A belt roller's 6 mm stud slides in a 6.2 mm wide slot of an aluminium plate and is locked there by an M6 nut on the far side. Something has to stand between plate and roller: it holds the first bearing 3 mm off the plate and passes the nut's clamping force into the plate. The bearing's inner ring is 8.2 mm outside; its outer ring turns and must stay free. The roller's 13 mm bore begins only 0.5 mm from the plate. Quantity: 500 a year.

Two different neighbours call for two diameters. Against the plate the collar is 11 mm across, so it bridges the 6.2 mm slot with 2.4 mm of seat on either side and spreads the clamping force over the soft aluminium. It still runs 1 mm clear inside the roller's bore.

The last millimetre is stepped down to 8 mm. That face lies within the 8.2 mm inner ring, so the turning outer ring touches nothing. Total length is 3 mm, as the bearing's place asks, and the hole is 6.2 mm, an easy fit on the stud. It is turned from free-cutting steel in one chucking and blackened; a softer material could settle under the nut and let the belt go slack.

The part in CadQuery (millimetres):

```python
"""Roller collar."""

import cadquery as cq

EDGE = 0.3
IDLER_SLOT_W = 6.2
IDLER_COLLAR_D = 11
IDLER_COLLAR_L = 3
IDLER_HEAD_D = 8


collar = (
    cq.Workplane("XY")
    .circle(IDLER_COLLAR_D / 2)
    .extrude(IDLER_COLLAR_L - 1)
    .faces(">Z")
    .edges()
    .chamfer(EDGE)
    .faces(">Z")
    .workplane()
    .circle(IDLER_HEAD_D / 2)
    .extrude(1)
    .faces(">Z")
    .workplane()
    .hole(IDLER_SLOT_W)
)

result = collar
```
